A robot's forearm hangs on the rear face of its twist drive; this part carries the rest of the forearm from there. Angles are about the forearm's axis, anticlockwise as seen from the drive, lengths from the drive's face.

Requirements:
- Drive: rear face 78 mm across, with a 58 mm spigot 3 mm high; M4 threads on a 70 circle at 50, 90, 130, 230, 270 and 310°; on the same circle a 3 mm dowel at 110° and a thin sensor lead at 155°. The drive's circuit board, 56 mm across, stands on the axis 7 mm behind the rear face and needs a way through.
- Four posts with M5 threads at (±33, ±25).
- Four M3 standoffs for a circuit board, on a 104 circle at 45° and every 90° on.
- Two cover halves, each held by an M3 screw that points at the axis, at 19° and 199°, 4 mm from the drive's face. Their bosses end 61 mm from the axis.
- A 10 mm square cable mount, stuck on the rim at 64°.
- Stay within 74 mm of the axis.
- Loads: 27 N·m bending, 25 N·m twist, 300 N per post.
- Three a year.

Everything here meets one flat face, so a plate will do. I mill it 8 mm thick from 6061 plate.

The rim is an octagon, 61 mm from axis to flat. Its flats fall at 19, 64 and 199°, which gives the cover bosses and the cable mount square seats. The M3 cover threads run 8 mm in from the edge, at mid-thickness.

The posts sit 41 mm from the axis, so the drive's face, of 39 mm radius, lies over part of their screw heads. The heads are therefore countersunk on that side, and the posts go on before the drive.

A post's 300 N acts about 11 mm from the nearest M4 screw. Over a 20 mm strip that is 3,300 / (20 × 8² / 6) = 15 MPa, far below what 6061 bears. Ten 14 mm holes in the idle area take out 33 g.

CAD program (CadQuery, mm):

```python
"""Rear bulkhead. Z runs along the forearm's axis toward the drive, whose rear face lies at z = -143; the plate reaches from there to z = -151."""

import math
import cadquery as cq

PITCH = {2: 0.4, 2.5: 0.45, 3: 0.5, 4: 0.7, 5: 0.8, 6: 1, 10: 1.5}  # ISO 261
CLEAR = {2: 2.4, 2.5: 2.9, 3: 3.4, 4: 4.5, 5: 5.5, 6: 6.6, 10: 11, 12: 14}  # ISO 273 medium, but M12 0.5 wider


def polar(radius, angle):
    return radius * math.cos(math.radians(angle)), radius * math.sin(math.radians(angle))


def circle_of(diameter, count, start=0):
    return [polar(diameter / 2, start + 360 * k / count) for k in range(count)]


def corners(u, v, u0=0, v0=0):
    return [(u0 + a * u, v0 + b * v) for a, b in ((-1, -1), (1, -1), (1, 1), (-1, 1))]


DRIVE_REAR, DRIVE_SCREW = 70, 4
Z_REAR = 72
REAR_ANGLES, SENSOR_LEAD_ANGLE, DOWEL_ANGLE, DOWEL_HOLE = (50, 90, 130, 230, 270, 310), 25, 70, 3.03
SEAT_BORE = 58
SEAT_T = 8
J5_FACE = 71
FOREARM_TOP = -(J5_FACE + Z_REAR + SEAT_T)
SLEEVE_TURN = 19
BULKHEAD = 61
FOREARM_POSTS, HAND_BOARD_SCREWS = corners(33, 25), circle_of(104, 4, 45)


def rear_point(angle):
    """A point on the drive's rear circle; the drive faces down, so its angles run from -X."""
    return polar(DRIVE_REAR / 2, 180 - angle)


def cover_threads(plate, z, rim):
    """Blind threads, with the tap drill's run-out."""
    m, depth = 3, 8
    for angle in (SLEEVE_TURN, SLEEVE_TURN + 180):
        plane = cq.Plane(origin=(*polar(rim, angle), z), xDir=(0, 0, 1), normal=(*polar(1, angle), 0))
        for d, length in ((m, depth), (m - PITCH[m], depth + 2.5 * PITCH[m])):
            plate = plate.cut(cq.Workplane(plane).circle(d / 2).extrude(-length))
    return plate


def make_rear_bulkhead():
    plate = (
        cq.Workplane("XY", origin=(0, 0, FOREARM_TOP))
        .transformed(rotate=(0, 0, SLEEVE_TURN + 22.5))
        .polygon(8, 2 * BULKHEAD / math.cos(math.pi / 8))
        .extrude(SEAT_T)
        .edges("|Z")
        .fillet(4)
    )
    plate = (
        plate.faces(">Z")
        .workplane(origin=(0, 0, 0))
        # Where a link carries a drive by its rear face.
        .pushPoints([(0, 0)])
        .hole(SEAT_BORE)
        .pushPoints([rear_point(angle) for angle in REAR_ANGLES])
        .hole(CLEAR[DRIVE_SCREW])
        .pushPoints([rear_point(SENSOR_LEAD_ANGLE)])
        .hole(3.4)
        .pushPoints([rear_point(DOWEL_ANGLE)])
        .hole(DOWEL_HOLE)
        # Holes for ISO 10642 heads.
        .pushPoints(FOREARM_POSTS)
        .cskHole(CLEAR[5], 2 * 1.12 * 5, 90)
        .pushPoints(HAND_BOARD_SCREWS)
        .hole(3)
        .pushPoints([polar(50, a + b) for a in (0, 180) for b in (0, 68, 90, 112, 158)])
        .hole(14)
    )
    return cover_threads(plate, FOREARM_TOP + SEAT_T / 2, BULKHEAD)


result = make_rear_bulkhead()
```
